Each end of a toy's AA cell needs a terminal that carries 0.4 A, and 1 A if the motor stalls. Two go into every toy, 100,000 a year.

Measure from the floor of a 7 mm wide notch in the bay's plastic end wall, toward the frame plate, which lies 13 mm away.
- The wall is 1.33 mm thick at the notch and thickens by 0.6° a side toward the plate.
- On the cell's side two ribs, 1.4 mm high, stand 10 mm apart at the plate and open by 0.6° each toward the notch.
- The cell's axis is at 5.85 mm. It pushes with 12 N, through its plus tip at one end and at the other through a coil spring of 4.4 mm inside diameter, which is soldered on.
- A lead is soldered on outside the wall.
- It is pushed on from the notch's side and must stay without glue or screws.

The terminal must reach both faces of the wall, so it is one strip folded over the notch: a blade inside, a solder lug with a 1.2 mm hole outside. At this volume it comes from a progressive die, in 0.3 mm brass, which conducts, folds and solders well. Nickel plating keeps the contact face clean.

The blade is 10 mm wide and fits between the ribs. Two pairs of saw teeth on its edges reach 10.8 and 10.5 mm across and bite into the ribs. They are ramped on the leading side, so the blade goes on easily and resists being pulled off.

A dimple 0.8 mm high sits on the cell's axis. At the plus end it meets the tip; at the other its 3.8 mm base centres the spring for soldering. The wall behind the blade takes the 12 N, so thin strip is enough.

The part in OpenSCAD (millimetres):

```openscad
// Battery contact.

$fn = 96;

FINE_DRAFT = 0.6;  // seats, ribs and bores
CELL_D = 14.3;
PLATE_T = 2;
END_WALL = 1.6;
NOTCH_Z = -15;
CELL_Z = -PLATE_T - CELL_D / 2;
STRIP_T = 0.3;
CONTACT_W = 10;
CONTACT_H = 10.5;
CONTACT_BEND_R = 0.3;
CONTACT_FOOT = 0.8;
CONTACT_CORNER = 0.8;
TEETH = [[4.5, 0.4], [7.5, 0.25]];  // place and height of the saw teeth on the blade's edges, which bite into the case's ribs
TOOTH_L = 1.6;
DIMPLE_D = 2.2;
DIMPLE_H = 0.8;
FOLD_W = 6.4;
FOLD_L = 0.8;
LUG_W = 3;
LUG_L = 4.6;
LUG_HOLE_D = 1.2;
LUG_HOLE_IN = 1.3;
eps = 0.01;

// How far a drafted wall moves in over its height.
function lean(height, angle) = height * tan(angle);

CONTACT_CENTRE = CELL_Z - NOTCH_Z;
CONTACT_GAP = END_WALL - 2 * lean(-PLATE_T - NOTCH_Z, FINE_DRAFT) + 0.04;

function arc(centre, r, from, to, steps = 24) =
    [for (i = [0:steps])
        let (a = from + (to - from) * i / steps)
        centre + r * [cos(a), sin(a)]];

module fold() {
    t = STRIP_T;
    r = CONTACT_BEND_R;
    back = -CONTACT_GAP;
    upper = [r, -r];
    lower = [r, back + r];
    rotate([90, 0, 90])
        linear_extrude(FOLD_W, center = true)
            polygon(concat(
                [[CONTACT_FOOT + eps, t]],
                arc(upper, r + t, 90, 180),
                arc(lower, r + t, 180, 270),
                [[FOLD_L, back - t], [FOLD_L, back]],
                arc(lower, r, 270, 180),
                arc(upper, r, 180, 90),
                [[CONTACT_FOOT + eps, 0]]
            ));
}

module lug() {
    translate([-LUG_W / 2, FOLD_L - eps, -CONTACT_GAP - STRIP_T])
        cube([LUG_W, LUG_L - FOLD_L + eps, STRIP_T]);
}

module blade() {
    edge = CONTACT_W / 2;
    length = CONTACT_H - CONTACT_FOOT;
    linear_extrude(STRIP_T) {
        translate([0, CONTACT_FOOT + length / 2])
            hull() {
                square([CONTACT_W - 2 * CONTACT_CORNER, length], center = true);
                square([CONTACT_W, length - 2 * CONTACT_CORNER], center = true);
            }
        for (tooth = TEETH) {
            y = tooth[0];
            h = tooth[1];
            polygon([[-edge - h, y], [edge + h, y], [edge, y + TOOTH_L], [-edge, y + TOOTH_L]]);
        }
    }
}

// Its 45 degree flank runs on below z by eps.
module dimple(z) {
    translate([0, CONTACT_CENTRE, z - eps])
        cylinder(h = DIMPLE_H + eps, r1 = DIMPLE_D / 2 + DIMPLE_H + eps, r2 = DIMPLE_D / 2);
}

// It lies in the plane z = 0 with its dimple up; its lug is folded round the end wall's notch at y = 0.
module contact() {
    difference() {
        union() {
            fold();
            lug();
            blade();
            dimple(STRIP_T);
        }
        dimple(0);
        translate([0, LUG_L - LUG_HOLE_IN, -CONTACT_GAP - STRIP_T - eps])
            cylinder(h = STRIP_T + 2 * eps, d = LUG_HOLE_D);
    }
}

contact();
```
